Guests should see from across the lobby what the robot is doing, so a band of light runs round its waist. This piece covers the lamps along one side, corners included. Two per robot, 6,000 a year.

Origin in the middle of the robot at the band's mid-height, x toward this side, y to the rear. The body's outline there is |x/189|^8 + |y/180|^8 = 1 (179 in place of 180 for the rear half). A groove in it is 24 mm high and 3 mm deep. It begins at the front where x is 169, next to the front band's cover, and ends at the rear where x is 156. On its floor lies an LED strip 12 mm wide at most and 1.8 mm high, which starts and ends where x is 170.

The light should look even and be visible from above and below as well. Trolleys scrape along here.

To be seen from above and below, the cover has to stand out of the groove, so it is a channel that rises 1.5 mm proud of the body. Its lit edges then show as well as its face.

It is cyan-tinted opal polycarbonate, which scatters the lamps' light and survives scrapes. Face and flanges are about 2 mm thick. The flanges stand on the groove's floor on both sides of the strip, so a knock goes into the body and not into the LEDs. It is 23.6 mm high at the root and narrows to 22.6 mm at the face, which gives draft.

With the strip as it is, the light isn't even. The lamps lie 0.7 mm under the face and 2.7 mm from its outside, so those of a common strip, about 8 mm apart, would show as dots. A strip 12 mm wide also leaves 5 mm of the face dim along each edge, and the flanges with it. So the strip's designer is asked for one 18 mm wide and still 1.8 mm high, with rows of lamps over its whole width, 2.5 mm apart at most both along and across. The strip also ends 14 mm short of the cover's rear end, which stays dim: the new one is asked to run on to where x is 158, which makes it about 14 mm longer. The cover is drawn for it, with at least 19 mm between the flanges and open ends. The even light depends on that strip.

Round the corners it stops early enough to draw off sideways: even at the rear end the face is still about 17° off the direction of draw. So it is injection moulded in one piece, without slides. A gap of 0.3 mm separates it from the groove's rear end.

The part in CadQuery (millimetres):

```python
"""Side diffuser."""

import math
import cadquery as cq

SEAM = 0.3
BODY_ROWS = [
    (356, 233, 233, 233, 2), (376, 231, 225, 229, 2.1), (400, 227, 214, 222, 2.35), (430, 221, 202, 213, 2.75),
    (470, 212, 191, 202, 3.5), (520, 201, 184, 191, 4.8), (580, 192, 181, 182, 6.5), (652, 189, 180, 179, 8),
    (730, 193, 180, 181, 8.2), (810, 199, 181, 185, 8), (890, 205, 182, 189, 7.8), (970, 211, 183, 193, 7.6),
]
TURNS = [q + a for q in (90, 180, 270, 360) for a in (0, 10, 20, 29, 36, 41, 45, 49, 54, 61, 70, 80)]
BAND_Z, BAND_H, BAND_DEPTH, BAND_PROUD, BAND_WALL = 652, 24, 3, 1.5, 2
BAND_END_X, WAIST_ROW = 156, [row[0] for row in BODY_ROWS].index(BAND_Z)
JAMB_X = 169


def squircle(turn, half, front, rear, fullness):
    """The point of a body section at an angle from +x."""
    c, s = math.cos(math.radians(turn)), math.sin(math.radians(turn))
    k = (abs(c) ** fullness + abs(s) ** fullness) ** (-1 / fullness)
    return half * k * c, (rear if s > 0 else front) * k * s


def skin_point(row, turn, inset):
    def at(k, t):
        z, *section = BODY_ROWS[min(max(k, 0), len(BODY_ROWS) - 1)]
        return cq.Vector(*squircle(t, *section), z)

    along, up = at(row, turn + 0.5) - at(row, turn - 0.5), at(row + 1, turn) - at(row - 1, turn)
    out = cq.Vector(along.y, -along.x, 0).normalized()
    return at(row, turn) - out * (inset * math.hypot(1, up.dot(out) / up.z))


def skin_section(row, inset):
    points = [skin_point(row, t, inset) for t in TURNS]
    edge = cq.Edge.makeSpline(points, periodic=True, parameters=[*TURNS, TURNS[0] + 360])
    return cq.Wire.assembleEdges([edge])


def waist(inset, z0, z1):
    """The body's section at the light band, drawn straight up."""
    section = skin_section(WAIST_ROW, inset).translate(cq.Vector(0, 0, z0 - BAND_Z))
    return cq.Workplane(obj=cq.Solid.extrudeLinear(section, [], cq.Vector(0, 0, z1 - z0)))


def bulge(root, root_half, face, face_half):
    """A band round the waist, about z = 0, that narrows from its root to its face."""
    rows = [(root, -root_half), (face, -face_half), (face, face_half), (root, root_half)]
    sections = [skin_section(WAIST_ROW, inset).translate(cq.Vector(0, 0, z - BAND_Z)) for inset, z in rows]
    return cq.Workplane(obj=cq.Solid.makeLoft(sections, True))


def side_band_reach():
    return (
        cq.Workplane("XY")
        .workplane(offset=-2 * BAND_H)
        .polyline([
            (JAMB_X, -300), (300, -300), (300, 300),
            (BAND_END_X + SEAM, 300), (BAND_END_X + SEAM, 0), (JAMB_X, 0),
        ])
        .close()
        .extrude(4 * BAND_H)
    )


region = side_band_reach()

half = BAND_H / 2 - 0.2
result = (
    bulge(BAND_DEPTH + 0.5, half, -BAND_PROUD, half - 0.5)
    .intersect(region)
    .cut(waist(BAND_DEPTH - 0.05, -BAND_H, BAND_H))
    .cut(bulge(BAND_DEPTH + 0.5, half - BAND_WALL, BAND_WALL - BAND_PROUD, half - BAND_WALL - 0.3))  # room for an LED strip 18 wide
)
```
